The output of a strain wave reducer must drive a 06B chain to a 15-tooth sprocket at 5 to 4, in a powered knee brace. Levels run along the axis: a 12 × 24 × 6 bearing occupies 1 to 7, the chain's middle is at 14, and a 25 × 37 × 7 bearing occupies 21.3 to 28.3. The reducer's flexible cup seats at 30.3 with an 11 mm bore, six holes for M3 screws on a 19 mm circle, and two for 3 mm spring pins on that circle, 30° from a screw. The inner rings' edges are 15.8 and 28.8 mm across. Peak torque is 20 N·m, with 1.09 kN of chain pull, at up to 25 rpm; a run into the knee's end stop may send 51 N·m through for an instant. Build 40 a year.

Teeth and shaft are one piece, so the torque needs no key or press fit between shaft and teeth. It is turned from 42CrMo4 bar, and the twelve tooth gaps are milled afterwards.

- **Teeth:** 40.5 mm over the tips and 5.3 mm wide, with relieved sides that lead them between the chain's plates.
- **Bearings:** journals of 12 and 25 mm on either side of the chain share its pull, 570 and 520 N. The shoulders, 15 and 28 mm, stay inside the inner rings' edges and clear of the seals.
- **Neck:** 24 mm across beside the teeth, which clears the chain's plates by 1.6 mm. Even 51 N·m loads it to only 19 MPa.
- **Cup end:** a 10.98 mm pilot centres the cup, with six M3 threads and two pin holes 7 mm deep. The pins alone would hold 2 × 3.16 kN × 9.5 mm = 60 N·m, so the torque doesn't depend on friction under the screws.

The model, in build123d:

```python
"""Drive sprocket."""

import math
from build123d import *

DRIVE_TEETH = 12
CHAIN_LEVEL, TOOTH_WIDTH = 14, 5.3
TOOTH_LOW, TOOTH_TOP = CHAIN_LEVEL - TOOTH_WIDTH / 2, CHAIN_LEVEL + TOOTH_WIDTH / 2
RELIEF_WIDTH, RELIEF_HEIGHT = 1.2, 4.5  # ISO 606 side relief, which leads a tooth between the chain's plates
LEAD_IN = 0.4
K5 = 0.005
PITCHES = {2.5: 0.45, 3: 0.5, 4: 0.7, 5: 0.8, 6: 1}
CUP_THREAD = 5.3
UP = (Align.CENTER, Align.CENTER, Align.MIN)


def polar(r, angle, about=(0, 0)):
    return about[0] + r * math.cos(math.radians(angle)), about[1] + r * math.sin(math.radians(angle))


def ring_of(d, count, start=0, about=(0, 0)):
    return [polar(d / 2, start + 360 * k / count, about) for k in range(count)]


def toothed_rim(tip_d):
    """The turned corners of a sprocket's teeth."""
    return [(tip_d - 2 * RELIEF_HEIGHT, TOOTH_LOW), (tip_d, TOOTH_LOW + RELIEF_WIDTH), (tip_d, TOOTH_TOP - RELIEF_WIDTH), (tip_d - 2 * RELIEF_HEIGHT, TOOTH_TOP)]


TAIL_BEARING_LOW, OUTPUT_BEARING_LOW, OUTPUT_FACE = 1, 21.3, 30.3
CUP_CIRCLE, CUP_PIN_ANGLE = 19, 30
CUP_SCREWS = ring_of(CUP_CIRCLE, 6)
CUP_PINS = ring_of(CUP_CIRCLE, 2, CUP_PIN_ANGLE)
CUP_PIN = (3, 10)
CUP_PIN_DEPTH = 7
CUP_BORE = 11
DRIVE_TIP_D = 40.5
NECK_D, NECK_TOP = 24, 20
DRIVE_SPROCKET_OUTSIDE = [(12 + K5, TAIL_BEARING_LOW, LEAD_IN), (12 + K5, TAIL_BEARING_LOW + 6), (15, TAIL_BEARING_LOW + 6), (15, TOOTH_LOW), *toothed_rim(DRIVE_TIP_D),
                          (NECK_D, TOOTH_TOP), (NECK_D, NECK_TOP), (28, NECK_TOP), (28, OUTPUT_BEARING_LOW), (25 + K5, OUTPUT_BEARING_LOW), (25 + K5, OUTPUT_FACE, LEAD_IN),
                          (CUP_BORE - 0.02, OUTPUT_FACE), (CUP_BORE - 0.02, OUTPUT_FACE + 2.5, LEAD_IN)]
CHAIN_PITCH = 9.525
ROLLER_D = 6.35


def slab(sketch, z0, z1, mode=Mode.ADD):
    extrude(sketch.moved(Pos(0, 0, z0)), z1 - z0, dir=(0, 0, 1), mode=mode)


def bosses(spots, d, z0, z1, mode=Mode.ADD):
    with Locations(*[(x, y, z0) for x, y in spots]):
        Cylinder(d / 2, z1 - z0, align=UP, mode=mode)


def holes(spots, d, z0, z1):
    bosses(spots, d, z0, z1, Mode.SUBTRACT)


def drill_depth(m, depth):
    return depth + 3 * PITCHES[m]


def tapped(spots, m, z, depth, way=-1):
    """Blind threads, with the tap drill's hole below them."""
    for d, deep in ((m, depth), (m - PITCHES[m], drill_depth(m, depth))):
        holes(spots, d, *sorted((z, z + way * deep)))


def corners(outside, inside=None):
    """A turned piece's half section as (radius, level), with its chamfers: up the outside and down the inside."""
    loop = [*outside, *(inside[::-1] if inside else [(0, outside[-1][1]), (0, outside[0][1])])]
    points = [Vector(p[0] / 2, p[1]) for p in loop]
    out = []
    for k, p in enumerate(points):
        cut = loop[k][2] if len(loop[k]) > 2 else 0
        out += [p + (points[(k + step) % len(points)] - p).normalized() * cut for step in (-1, 1)] if cut else [p]
    return [(p.X, p.Y) for p in out]


def half_section(outside, inside=None):
    with BuildSketch(Plane.XZ) as shape:
        Polygon(*corners(outside, inside), align=None)
    return shape.sketch


def pitch_radius(teeth):
    return CHAIN_PITCH / 2 / math.sin(math.pi / teeth)


def tooth_gaps(teeth):
    """ISO 606 gaps, one on the x axis."""
    seat, flank, half = 0.505 * ROLLER_D + 0.03, 0.12 * ROLLER_D * (teeth + 2), (130 - 90 / teeth) / 2
    roller = (pitch_radius(teeth), 0)
    centre = polar(seat + flank, 180 - half, roller)
    root, middle, top = (polar(flank, -half + math.degrees(run / flank), centre) for run in (0, 0.4 * ROLLER_D, 0.8 * ROLLER_D))
    below = lambda p: (p[0], -p[1])
    with BuildSketch() as gap:
        with BuildLine():
            ThreePointArc(below(root), polar(seat, 180, roller), root)
            ThreePointArc(root, middle, top)
            Polyline(top, (top[0] + 3, 0), below(top))
            ThreePointArc(below(top), below(middle), below(root))
        make_face()
    with BuildSketch() as gaps:
        with PolarLocations(0, teeth):
            add(gap.sketch.face())
    return gaps.sketch


with BuildPart() as sprocket:
    revolve(half_section(DRIVE_SPROCKET_OUTSIDE), Axis.Z)
    slab(tooth_gaps(DRIVE_TEETH), TOOTH_LOW, TOOTH_TOP, Mode.SUBTRACT)
    tapped(CUP_SCREWS, 3, OUTPUT_FACE, CUP_THREAD)
    holes(CUP_PINS, CUP_PIN[0], OUTPUT_FACE - CUP_PIN_DEPTH, OUTPUT_FACE)

result = sprocket.part
```
